This is the lower body of a 137 g folding quadcopter, 200,000 a year, for household use; x runs left, y aft and z up from its underside. The top shell meets it at z 14, with screw bosses ending at (±21.5, -39, 21), (±21.2, 27.7, 19) and, at z 14.2, on the four arm hinges, (±47, -54) and (±46, 52.5), where arms 11 mm wide, 12 round their 5.6 mm eyes, with undersides at z 10.3 and a 2 mm catch hole 7.5 mm from the hinge swing 130° toward each other, from 35° forward or 37° aft of sideways, and lift 0.54 N at 37 mm. A camera 25 mm wide on 4 mm trunnions at y -65, z 9.4 tilts from level to straight down, sweeping a 12.3 mm radius; a battery pack 28 mm wide, its lid 29.6, slides in from the tail at z 1.6 to 12.1 until its front is at y -8 and an 8 mm wide barb under it catches at y 58.6; a circuit board rests at z 16.5 on (±13, -47) and (±13, -19), with the battery's plug under it, 10 mm wide, 12.4 over its ears, at y -12.1 to -8.1 and down to z 6.2; 3 mm tail lamps sit at (±18.6, 55.9, 14) and a 20 x 18 video board at y -43.

Almost every neighbour is located here, so one ABS injection moulding carries all the seats. It opens along z and has 0.9 mm walls.

- **Feet:** the camera sweeps 12.3 - 9.4 = 2.9 mm below the underside. Four hollow feet, 3.5 high, leave 0.6.
- **Hinges:** each post is 5.4 across near its top, in the 5.6 eye. It is hollow, so a screw from below reaches the top shell's boss while the arm stays free to turn.
- **Catches:** pips 0.75 high stand at 7.5 mm radius, 1.6° beyond both ends of the swing, the folded arm's on the shoulder's floor and the open arm's on a tab in front of it, so the arm's catch keeps pressing it onto its stop.
- **Shoulders:** they are cored from below and ribbed across the hinge, which avoids thick sections under the arms.
- **Battery:** runners with their tops at z 1.5 carry the pack. The tail's mouth is 28.2 wide below and 30 above, so the lid passes only one way up.

CAD program (CadQuery, mm):

```python
"""Belly."""

import math
import cadquery as cq

WALL, THIN, SHELL = 1.1, 0.95, 0.9  # the shoulders' floors and other thicker walls; the rear wells' walls; the skin and most ribs
DRAFT, PIN_DRAFT = 1.0, 0.6
SEAM = 14.0  # shells and arms all part at this height
GAP = 0.1
FEET, FEET_D, FEET_HIGH = [(s * x, y) for x, y in ((18, -50), (12, 30)) for s in (1, -1)], 4.8, 3.5
PLAN = [(0, -75.6, 60), (13.4, -74.8, 6), (27, -64.4, 1.6), (29.2, -32, 3), (22.5, -23, 1.5), (20, 20, 1.5), (25.4, 26.5, 4), (22.6, 57, 3), (14.6, 61.5, 20), (0, 63, 40)]
BILGE_HIGH, BILGE_IN = 5.0, 3.5  # the belly's rounded lower edge
BELLY_NOSE = -69.8
BODY_POSTS = [((s * x, y), z) for x, y, z in ((21.5, -39, 21), (21.2, 27.7, 19)) for s in (1, -1)]  # place, and height of the screwed joint
REAR_POSTS, REAR_WELL = [at for at, _ in BODY_POSTS[2:]], (5.4, 12)  # these join the wall, and their wells notch the bilge: across, deep
WALL_RIBS, LOCATOR = [(23.5, -29), (19, -12), (17.8, 8)], 1.5
POST_D, POST_BORE, POST_FLOOR, POST_SOCKET, BOSS_D = 5.4, 3.4, 1.2, 3.6, 3.3
PILOT_17 = 1.35
CLEAR_17 = 1.9
TAIL_LAMP_X, TAIL_LAMP_Y = 18.6, 55.9  # one each side of the battery, in the seam
CORNERS = {"FL": (47, -54, -35, -26, 1, 108, "A"), "FR": (-47, -54, 215, 206, -1, 122, "B"),
           "RL": (46, 52.5, 37, 35, -1, 153, "B"), "RR": (-46, 52.5, 143, 145, 1, 50, "A")}
FOLD = 130
SHOULDER_HALF, SHOULDER_TIP, SHOULDER_NOSE, SHOULDER_KNEE = 8.3, 6.5, 4, 2.2
SHOULDER_ROOT = {"F": (27, 9.8), "R": (35, 8.3)}  # length, and half the width there
SHOULDER_LOW = 7.4
WINDOW_LOW = 10.2
HINGE_JOINT = 14.2
TAB_REACH, TAB_WIDTH, TAB_THICK = 12, 7, 1.3
PIP_RADIUS, PIP_TOP, PIP_HIGH, PIP_FLANK = 7.5, 0.9, 0.75, 50
PIP_PAST = 1.6  # degrees beyond each stop: the arm's catch stays 0.25 up the pip's flank, and presses the arm onto the stop with 12 mN m
BEAM_WIDTH = 11
EYE_OUTER, EYE_ROOM = 12, 0.25  # across the arm's round end, which is wider than its beam; the shoulder's room round it
CAMERA_Y = -65
CAMERA_Z = 9.4
BARREL = (16, 11)
TRUNNION_D = 4
TRUNNION_PLAY = 0.25
CHEEK_IN, CHEEK_OUT, CHEEK_FRONT, CHEEK_HIGH, BAY_BACK = 13.2, 18.6, -72, 17.25, -56.6
BOARD_Z = 16.5
BOARD_HOLES = [(s * 13, y) for y in (-47, -19) for s in (1, -1)]
WIFI, WIFI_Y = (20, 18, 3), -43
SILL, SILL_FRONT = 1.5, 52
CASE_HALF = 14
CASE_FRONT = -8
CASE_HIGH = 11.2
CASE_KEY = 0.8  # the lid overhangs the tray by this, and passes only the top of the mouth: the pack won't enter upside down
BARB_Y = 58.6
BARB_WIDTH = 8
BARB_RAMP = 3.5
BARB_PLAY = 0.3
CONTACT, CONTACT_Z, CONTACT_EARS = (10, 5.5, 5), 8.7, (1.2, 2.4)  # the pack's socket: width, depth, height; its middle's z; its ears. The plug is as wide and reaches as low, with the first ear on both sides
PLUG_LENGTH = 4


def lean(height, angle=DRAFT):
    return abs(height) * math.tan(math.radians(angle))


def polar(radius, angle):
    return radius * math.cos(math.radians(angle)), radius * math.sin(math.radians(angle))


def both_sides(half):
    """A whole outline from its +x half."""
    return half + [(-x, y, r) for x, y, r in reversed(half) if x]


def rectangle(x0, x1, y0, y1, radius=0):
    return [(x0, y0, radius), (x1, y0, radius), (x1, y1, radius), (x0, y1, radius)]


def outline(corners, z=0.0, inset=0.0):
    """A wire through anticlockwise corners (x, y, radius), moved inward by inset."""
    points, runs = [cq.Vector(x, y, z) for x, y, _ in corners], []
    for k, (_, _, radius) in enumerate(corners):
        into, out = (points[k] - points[k - 1]).normalized(), (points[(k + 1) % len(points)] - points[k]).normalized()
        turn = math.atan2(into.cross(out).z, into.dot(out))
        inward = cq.Vector(0, 0, 1).cross(into + out).normalized()
        tip = points[k] + inward * (inset / math.cos(turn / 2))
        radius = radius and max(radius - math.copysign(1, turn) * inset, 0.4)
        leg = radius * abs(math.tan(turn / 2))
        runs.append((tip - into * leg, tip + inward * math.copysign(radius / math.cos(turn / 2) - radius, turn), tip + out * leg))
    edges = []
    for k, run in enumerate(runs):
        if corners[k][2]:
            edges.append(cq.Edge.makeThreePointArc(*run))
        edges.append(cq.Edge.makeLine(run[2], runs[(k + 1) % len(runs)][0]))
    return cq.Wire.assembleEdges(edges)


def prism(corners, *levels, ruled=True):
    """The outline lofted through levels (z, inset)."""
    return cq.Solid.makeLoft([outline(corners, z, inset) for z, inset in levels], ruled)


def block(x0, x1, y0, y1, z0, z1):
    return cq.Solid.makeBox(abs(x1 - x0), abs(y1 - y0), abs(z1 - z0), cq.Vector(min(x0, x1), min(y0, y1), min(z0, z1)))


def pin(at, d, root, tip, draft=PIN_DRAFT):
    """A drafted boss, or the core pin of a hole, that is d across at its tip."""
    start, way = cq.Vector(*at, root), cq.Vector(0, 0, math.copysign(1, tip - root))
    if not draft:
        return cq.Solid.makeCylinder(d / 2, abs(tip - root), start, way)
    return cq.Solid.makeCone(d / 2 + lean(tip - root, draft), d / 2, abs(tip - root), start, way)


def rib(x0, x1, y0, y1, root, tip):
    """A drafted rib that has these sizes at its tip."""
    return prism(rectangle(*sorted((x0, x1)), *sorted((y0, y1))), (root, -lean(tip - root, PIN_DRAFT)), (tip, 0))


def rod(start, way, d, length):
    return cq.Solid.makeCylinder(d / 2, length, cq.Vector(*start), cq.Vector(*way))


def group(shapes):
    """A workplane that holds all these shapes."""
    return cq.Workplane("XY").newObject(list(shapes))


def hinge_place(corner, shoulder=False):
    x, y, arm, stub, *_ = CORNERS[corner]
    return cq.Location(cq.Vector(x, y, 0), cq.Vector(0, 0, 1), stub if shoulder else arm)


HINGES = [corner[:2] for corner in CORNERS.values()]
SHELL_SCREWS = [(at, HINGE_JOINT) for at in HINGES] + BODY_POSTS


def shoulder_plan(corner):
    length, root = SHOULDER_ROOT[corner[0]]
    half = [(-length, root, 0), (SHOULDER_KNEE, SHOULDER_HALF, 2), (SHOULDER_TIP, SHOULDER_NOSE, 2)]
    return [(u, -v, r) for u, v, r in half] + half[::-1]


def window(corner, z):
    """What the arm sweeps between its two stops, from the seam to z."""
    way, half = CORNERS[corner][4], BEAM_WIDTH / 2 + 0.02
    far, side = polar(22, FOLD), polar(half, FOLD + 90)
    corners = [(-half / math.tan(math.radians(FOLD / 2)), -half), (18, -half), (18, 18), (far[0] + side[0], far[1] + side[1])]
    past = SEAM + math.copysign(2, SEAM - z)
    sweep = prism([(u, way * v, 0) for u, v in corners][::way], (past, -lean(2)), (z, lean(z - SEAM)))
    eye = pin((0, 0), EYE_OUTER + 2 * EYE_ROOM - 2 * lean(z - SEAM), past, z, DRAFT)
    return sweep.fuse(eye).clean().moved(hinge_place(corner))


def stop_pads(root):
    """Solid corners behind both ends of each window, which take a hand's force on the arm"""
    pads = []
    for c in CORNERS:
        way = CORNERS[c][4]
        folded = cq.Location(cq.Vector(0, 0, 0), cq.Vector(0, 0, 1), FOLD * way)
        pads.append(rib(0.8, 9, -4.5 * way, -10 * way, root, SEAM).moved(hinge_place(c)))
        pads.append(rib(6, 16, 4.5 * way, 7.3 * way, root, SEAM).moved(hinge_place(c) * folded))
    return pads


def hinge_ribs(corner, back, root, tip):
    """A cross of ribs that ties the hinge to its shoulder's walls"""
    return [rib(*span, root, tip).moved(hinge_place(corner, True)) for span in ((-back, 8, -SHELL / 2, SHELL / 2), (-SHELL / 2, SHELL / 2, -10, 10))]


def tail_lamp_holes():
    """Half of each lies in each shell's rim"""
    return [rod((s * TAIL_LAMP_X, TAIL_LAMP_Y + 1, SEAM), (0, 1, 0), 3.15, 5) for s in (1, -1)]


def trunnion_seat():
    return rod((-16, CAMERA_Y, CAMERA_Z), (1, 0, 0), TRUNNION_D + TRUNNION_PLAY, 32)


BELLY_PLAN = both_sides([(19.9, BELLY_NOSE, 6), (*PLAN[2][:2], 2.5), *PLAN[3:]])


def hull(inset=0.0):
    """The belly without shoulders and cheeks."""
    side = inset + lean(SEAM - BILGE_HIGH)
    bilge = [(BILGE_HIGH - (BILGE_HIGH - inset) * math.sin(a), side + (BILGE_IN - inset) * (1 - math.cos(a))) for a in map(math.radians, (90, 67.5, 45, 22.5, 0))]
    upper = prism(BELLY_PLAN, (BILGE_HIGH, side), (SEAM + inset, inset - lean(inset)))
    return cq.Workplane(obj=upper).union(prism(BELLY_PLAN, *bilge, ruled=False))


def cheek(side, inset=0.0):
    """The bracket beside the camera; with an inset, the room in it."""
    x0, x1 = sorted((side * (CHEEK_IN - 1 + inset), side * (CHEEK_OUT - inset)))
    profile = [(CHEEK_FRONT + lean(SEAM), 0.5, 7), (BAY_BACK - 3, 0.5, 0), (BAY_BACK - 3, SEAM + 2 * inset, 0), (CHEEK_FRONT - lean(2 * inset), SEAM + 2 * inset, 0)]
    plan = rectangle(x0, x1, -80, BAY_BACK)
    across = prism(profile, (-30, inset), (30, inset)).moved(cq.Location(cq.Plane.named("YZ")))
    return across.intersect(prism(plan, (-1, lean(SEAM + 1)), (SEAM + 3, -lean(3))))


def belly_skin(inset=0.0):
    low = WINDOW_LOW - (SHELL - inset) if inset else SHOULDER_LOW
    shoulders = [prism(shoulder_plan(c), (low, inset + lean(SEAM - low)), (SEAM + inset, inset - lean(inset))).moved(hinge_place(c, True)) for c in CORNERS]
    return hull(inset).union(group(shoulders)).union(group(cheek(s, inset) for s in (1, -1)))


def camera_bay(grow=0.0):
    return prism(rectangle(-CHEEK_IN, CHEEK_IN, -90, BAY_BACK), (-1, -grow), (20, -grow - lean(21, PIN_DRAFT)))


def shoulder_pockets():
    """Each shoulder is cored out from below, under the floor on which its arm turns"""
    body = prism(BELLY_PLAN, (SHOULDER_LOW - 2, -0.05), (SEAM, -0.05))
    pockets = []
    for c in CORNERS:
        core = prism(shoulder_plan(c), (SHOULDER_LOW - 1, SHELL + 0.1), (WINDOW_LOW - WALL, SHELL + 0.2)).moved(hinge_place(c, True))
        post = pin(CORNERS[c][:2], POST_D, WINDOW_LOW, SHOULDER_LOW - 2)
        pockets.append(core.cut(body, *hinge_ribs(c, 30, WINDOW_LOW, SHOULDER_LOW - 2), post))
    return pockets


def locators():
    """Ribs on the belly's walls; they stand above the seam and back the top shell's rim"""
    room = (
        hull(SHELL / 2)
        .intersect(block(-30, 30, -40, 20, 0, SEAM))
        .union(prism(BELLY_PLAN, (SEAM, SHELL + 0.15), (SEAM + LOCATOR, SHELL + 0.5)))
        .val()
    )
    return [rib(s * x, s * 30, y - SHELL / 2, y + SHELL / 2, 0, SEAM + LOCATOR).intersect(room) for x, y in WALL_RIBS for s in (1, -1)]


def screw_wells():
    return [pin(at, POST_BORE, -1, z - POST_FLOOR) for at, z in SHELL_SCREWS] + [pin(at, REAR_WELL[0], -1, REAR_WELL[1]) for at in REAR_POSTS]


def detent_tab(corner):
    return prism(rectangle(SHOULDER_TIP - 1.5, TAB_REACH, -TAB_WIDTH / 2, TAB_WIDTH / 2, 2.5), (WINDOW_LOW - TAB_THICK, 0), (WINDOW_LOW, 0)).moved(hinge_place(corner))


def battery_mouth():
    """It is wider at the top, for the lid"""
    def opening(half, low):
        return prism(rectangle(-half, half, 54, 75), (low, 0), (SEAM + 1, -lean(SEAM + 1 - low, PIN_DRAFT)))

    return opening(CASE_HALF + GAP, SILL).fuse(opening(CASE_HALF + CASE_KEY + 2 * GAP, CASE_HIGH - 0.3)).clean()


def feet(inset=0.0):
    """With an inset, the room in them."""
    return [pin(at, FEET_D - 2 * inset, 0.2 + inset, inset - FEET_HIGH, 5) for at in FEET]


def hinge_post(at):
    top, point = HINGE_JOINT + POST_SOCKET, 0.35
    post = pin(at, POST_D, WINDOW_LOW - 0.5, top - 2 * point)
    return post.fuse(pin(at, POST_D - 2 * point, top - 2 * point, top, math.degrees(math.atan(0.5))))


def make_inside():
    """The posts, bosses and ribs that stand on the belly's floor."""
    rail = CASE_HALF + GAP + lean(BOARD_Z - SHELL, PIN_DRAFT)
    pocket, ear, post = CASE_FRONT - 2 * GAP - PLUG_LENGTH - 0.1, CONTACT[0] / 2 + CONTACT_EARS[0] + 0.3, CASE_HALF + CASE_KEY + 0.3
    inside = (
        cq.Workplane("XY")
        .union(group(pin(at, POST_D, 0, z + POST_SOCKET - 1) for at, z in BODY_POSTS))
        .union(group(pin(at, REAR_WELL[0] + 2 * THIN, 0, REAR_WELL[1] + WALL) for at in REAR_POSTS))
        .union(group(rib(x, math.copysign(30, x), y - SHELL / 2, y + SHELL / 2, 0, WINDOW_LOW - 1) for (x, y), _ in BODY_POSTS[:2]))
        .union(group(pin(at, BOSS_D, 0, BOARD_Z) for at in BOARD_HOLES))
    )
    for s in (1, -1):
        inside = (
            inside
            .union(rib(s * rail, s * (rail + 0.9), CASE_FRONT - SHELL, 61, 0, 3.8))
            .union(rib(s * 8.6, s * 9.5, CASE_FRONT - SHELL, SILL_FRONT + 1, 0, SILL))  # the battery's runners
            .union(rib(s * post, s * (post + 0.9), -3, 2, 0, BOARD_Z))
            .union(rib(s * (CONTACT[0] / 2 + 0.25), s * (ear + SHELL), CASE_FRONT - SHELL - GAP, CASE_FRONT - GAP, 0, CASE_HIGH))  # the plug's pocket: front, side with its buttress, and back
            .union(rib(s * ear, s * (ear + SHELL), pocket - 3, CASE_FRONT - GAP, 0, CASE_HIGH))
            .union(rib(s * 3, s * (ear + SHELL), pocket - WALL, pocket, 0, CASE_HIGH))
            .union(rib(s * (WIFI[0] / 2 + 0.2), s * (WIFI[0] / 2 + 1.1), WIFI_Y + 2, WIFI_Y + 8, 0, 3.5))
        )
        x0, x1 = s * TAIL_LAMP_X - SHELL / 2, s * TAIL_LAMP_X + SHELL / 2  # the tail lamp's flange lies on this rib, between its horn and the wall
        lamp_rib = rib(x0, x1, TAIL_LAMP_Y - 1.3, 61, 0, SEAM)
        inside = inside.union(lamp_rib.cut(rib(x0 - 1, x1 + 1, TAIL_LAMP_Y - 0.05, 62, SEAM + 1, SEAM - 1.95)))
    return (
        inside
        .union(rib(-rail - 0.4, rail + 0.4, CASE_FRONT - SHELL - GAP, CASE_FRONT - GAP, 0, CONTACT_Z - CONTACT[2] / 2 - 2 * GAP))
        .union(block(-rail - 0.4, rail + 0.4, SILL_FRONT, 64, 0, SILL))
        .intersect(hull(SHELL / 2).union(block(-26, 26, -52, 53, SEAM, 30)))
    )


def make_belly():
    slot = (TRUNNION_D + TRUNNION_PLAY) / 2
    room = belly_skin(SHELL).cut(camera_bay(SHELL)).val()
    belly = belly_skin().union(group(feet())).cut(group([room, *feet(SHELL)]))
    for s in (1, -1):
        x0, x1 = sorted((s * (CHEEK_IN - 1), s * CHEEK_OUT))
        belly = belly.union(prism(rectangle(x0, x1, CHEEK_FRONT, CHEEK_FRONT + SHELL), (SEAM, 0), (CHEEK_HIGH, lean(CHEEK_HIGH - SEAM, PIN_DRAFT))))
    middle = belly_skin(SHELL / 2).val()
    pip = pin((0, 0), PIP_TOP, WINDOW_LOW - GAP, WINDOW_LOW + PIP_HIGH, 90 - PIP_FLANK)
    pips = [pip.moved(hinge_place(c) * cq.Location(cq.Vector(*polar(PIP_RADIUS, turn * CORNERS[c][4]), 0))) for c in CORNERS for turn in (-PIP_PAST, FOLD + PIP_PAST)]
    screw_holes = [hole for at, z in SHELL_SCREWS for hole in (pin(at, CLEAR_17, z - 2, z + 1, 0), pin(at, BOSS_D + 0.15, z + 5, z))]
    return (
        belly
        .union(group([pad.intersect(middle) for pad in stop_pads(WINDOW_LOW - 1)] + locators()))
        .cut(group([camera_bay(), battery_mouth(), *shoulder_pockets(), *tail_lamp_holes(), *(window(c, WINDOW_LOW) for c in CORNERS)]))
        .union(block(-CHEEK_IN - 0.5, CHEEK_IN + 0.5, CAMERA_Y + BARREL[1] / 2 + 0.05, BAY_BACK + 0.5, 0, SHELL))  # the camera's stop
        .cut(group([trunnion_seat(), rib(-16, 16, CAMERA_Y - slot, CAMERA_Y + slot, SEAM + 1, CAMERA_Z)]))
        .cut(rib(-4, 4, BAY_BACK - 1, BAY_BACK + 2, SEAM + 1, CAMERA_Z - 2))  # the ribbon's way
        .union(make_inside())
        .union(group([hinge_post(at) for at in HINGES] + [detent_tab(c) for c in CORNERS]))
        .union(group(pips))
        .cut(group(screw_wells()))
        .cut(group(screw_holes))
        .cut(group(pin(at, PILOT_17, BOARD_Z + 1, BOARD_Z - 8, 0) for at in BOARD_HOLES))
        .cut(block(-BARB_WIDTH / 2 - 0.5, BARB_WIDTH / 2 + 0.5, BARB_Y - BARB_RAMP - 1.5, BARB_Y + BARB_PLAY, -1, 2))  # the battery's catch
    )


result = make_belly()
```
